Where a drone's 8 mm hinge plates bolt to its body, the skin is only 1.5 mm thick and needs backing from inside the corner between flank and flange. With zero at mid-length, on the inner faces of both sheets, M6 screws enter through the flange at ±80 mm and an M8 eye bolt, or a plain M8 bolt at the lower corners, passes at 0, all 26.5 mm in from the flank. Two more M6 screws come through the flank at ±31 mm, 38.5 mm from the flange. The eye bolt pulls with up to 1.2 kN when the craft is lifted, and its nut must seat flat. The yearly need is 160.

A nut at each M6 screw would be hard to reach inside the corner. One backing piece that holds the threads itself removes that problem.

I fold it from 6 mm 5052, which gives an M6 screw one diameter of thread and takes a 9 mm inside bend. The large outer radius also clears the bend in the skin. It is laser-cut and folded, then drilled and tapped in a jig, so that bending can't shift the holes.

The length is 190 mm, which leaves 15 mm beyond the end screws. The flange leg is 40 mm wide. The eye bolt's hole lies 11.5 mm from the start of the bend, so its nut sits on flat metal. The flank leg is 37 mm deep, with a tongue to 52 mm only where its two screws need it.

With 1.2 kN at 23.5 mm from the middle of the flank leg, bending is about 25 MPa if the full length shares it. But the nut pulls at one place, and only two screws hold the flank leg. If just the 62 mm between them works, bending is about 76 MPa, still under half of the 160 MPa or so at which 5052-H32 may yield.

CAD program (build123d, mm):

```python
"""Corner angle."""

import math
from build123d import *

HALF_W, HALF_H = 240, 190
SKIN = 1.5
IN_W, IN_H = HALF_W - SKIN, HALF_H - SKIN
FLANGE_Y = 212  # line of the screws through the flanks' flanges
ANGLE_L = 190
ANGLE_T = 6
ANGLE_BEND = 9
ANGLE_PITCH = 80
ANGLE_SCREW_X, ANGLE_SCREW_Z = 31, 150
ANGLE_TOP, ANGLE_SIDE, ANGLE_TONGUE = 40, 37, (45, 52)
CLEAR = {3: 3.4, 4: 4.5, 5: 5.5, 6: 6.6, 8: 9, 10: 11}
Y = Vector(0, 1, 0)
Z = Vector(0, 0, 1)
DOWN = (Align.CENTER, Align.CENTER, Align.MAX)
BOTH = (-1, 1)


def tan(angle):
    return math.tan(math.radians(angle))


def spots(points, way):
    """Places for holes and their screws: each on a face, with its z pointing out of the metal."""
    return [Plane(origin=p, z_dir=way).location for p in points]


def holes(places, d, depth):
    with Locations(*places):
        Cylinder(d / 2, depth, align=DOWN, mode=Mode.SUBTRACT)


def normal(points):
    return sum((a.cross(b) for a, b in zip(points, points[1:] + points[:1])), Vector()).normalized()


def clipped(points, origin, way):
    """What is left of an outline on the side of origin that way points to."""
    kept = []
    for a, b in zip(points, points[1:] + points[:1]):
        p, q = (a - origin).dot(way), (b - origin).dot(way)
        if p > -1e-7:
            kept.append(a)
        if p * q < 0 and min(abs(p), abs(q)) > 1e-7:
            kept.append(a + (b - a) * (p / (p - q)))
    return kept


def folded(t, r, *panels):
    """Sheet t thick, bent at inside radius r. Each panel is an outline on one side of the sheet, and is bent up from an earlier one
    along the edge that they share. The metal lies behind the first outline as it runs anticlockwise. A fourth number rounds a corner."""
    drawn = [[Vector(p[:3]) for p in panel] for panel in panels]
    flats, bends = list(drawn), []
    for k in range(1, len(drawn)):
        j, a, e, same = next((j, a, (b - a).normalized(), (d - c).dot(b - a) > 0)
                             for j in range(k) for a, b in zip(drawn[j], drawn[j][1:] + drawn[j][:1])
                             for c, d in zip(drawn[k], drawn[k][1:] + drawn[k][:1])
                             if all((p - a).cross((b - a).normalized()).length < 1e-4 for p in (c, d)))
        if same:
            drawn[k] = flats[k] = drawn[k][::-1]
        n = normal(drawn[j])
        out, onward = e.cross(n), e.cross(normal(drawn[k]))
        angle, convex = out.get_angle(onward), onward.dot(n) < 0
        back = (r + t * convex) * tan(angle / 2)
        flats[j], flats[k] = clipped(flats[j], a - out * back, -out), clipped(flats[k], a + onward * back, onward)
        bends.append((j, k, a - out * back, a + onward * back, e, n, out, angle, convex))
    solids = []
    for panel, flat in zip(panels, flats):
        face = Face(Wire.make_polygon(flat))
        for p in panel:
            if len(p) == 4:
                face = face.fillet_2d(p[3], [face.vertices().sort_by_distance(p[:3])[0]])
        solids.append(Solid.extrude(face, normal(flat) * -t))
    for j, k, start, end, e, n, out, angle, convex in bends:
        spans = [[(p - o).dot(e) for p in flats[i] if (p - o).cross(e).length < 1e-4] for i, o in ((j, start), (k, end))]
        a, b = start + e * max(map(min, spans)), start + e * min(map(max, spans))
        axis = Axis(a - n * (r + t), n.cross(out)) if convex else Axis(a + n * r, out.cross(n))
        solids.append(Solid.revolve(Face(Wire.make_polygon([a, b, b - n * t, a - n * t])), angle, axis))
    return solids[0].fuse(*solids[1:], tol=1e-4).clean()


ANGLE_TAPS = (spots([(a * ANGLE_PITCH, FLANGE_Y - IN_W, 0) for a in BOTH], Z)
              + spots([(a * ANGLE_SCREW_X, 0, ANGLE_SCREW_Z - IN_H) for a in BOTH], Y))
ANGLE_HOLE = spots([(0, FLANGE_Y - IN_W, 0)], Z)

half, (tongue, deep) = ANGLE_L / 2, ANGLE_TONGUE
side = [(half, 0, 0), (half, 0, -ANGLE_SIDE, 5), (tongue + 10, 0, -ANGLE_SIDE, 5), (tongue, 0, -deep, 5)]
with BuildPart() as angle:
    add(folded(ANGLE_T, ANGLE_BEND, [(-half, -ANGLE_TOP, 0, 5), (half, -ANGLE_TOP, 0, 5), (half, 0, 0), (-half, 0, 0)], [*side, *[(-x, *rest) for x, *rest in side[::-1]]]))
    holes(ANGLE_TAPS, 6, ANGLE_T)
    holes(ANGLE_HOLE, CLEAR[8], ANGLE_T)

result = angle.part
```
